Two small contacts on a robot's nose exchange signals with its charging station; this is one of them. 3,000 a year.

The station touches it with a sprung pin, which may arrive up to 20 mm to either side. The contacts' centres are 60 mm apart on a level line, and their ends must stay at least 8 mm from each other. Charging bars lie above and below, with their near edges 15.5 mm from that line; keep 8 mm from these too.

The contact sits in a moulded plastic block, on a floor 10 mm behind the block's face, and must stand 2 mm proud of the face. One M4 screw comes through that floor from behind and reaches 5 mm past it. The same screw clamps the signal wire. Currents are tiny, so the surface must not tarnish, even in damp air.

A plain rectangular bar meets all the sizes: 50 mm long, 10 mm high and 12 mm deep. The length catches the pin 20 mm off centre with 5 mm to spare, and leaves 10 mm to the other contact. The height leaves 10.5 mm to the charging bars. The depth fills the 10 mm pocket and adds the 2 mm that stand proud.

The bar is sawn from 12 by 10 mm brass, so four of its faces come finished from the stock. C360 conducts well and taps cleanly.

A blind M4 thread, 7 mm deep, takes the screw's 5 mm from behind. The drilling ends 3.5 mm short of the front, so the contact face stays whole and no water gets through the bar to the screw. It doesn't seal the gap round the bar.

Tumbling takes off the saw's burrs. Nickel plating, 6 µm, shields the brass, but in damp air nickel grows an oxide film of its own, which can block such small currents. Nickel alone therefore misses the need, so 0.8 µm of hard gold goes over it. Gold grows no such film, and hard gold withstands the rubbing of the pin. The nickel beneath keeps the brass's copper and zinc from creeping into the gold.

The model, in CadQuery:

```python
"""Signal bar, lying on its back: z = 0 rests on the pocket's floor, 10 behind the block's face, and z points out to the station; y is the bar's height."""

import cadquery as cq

SIGNAL_BAR = (50, 10)
BAR_T = 12

SIGNAL_BAR_HOLES = [(0, 0)]

# Plated all over: 6 µm of nickel, then 0.8 µm of hard gold
bar = (
    cq.Workplane("XY")
    .rect(*SIGNAL_BAR)
    .extrude(BAR_T)
    .pushPoints(SIGNAL_BAR_HOLES)
    .circle(4 / 2)
    .cutBlind(7)
    .pushPoints(SIGNAL_BAR_HOLES)
    .circle(3.3 / 2)
    .cutBlind(8.5)
)

result = bar
```
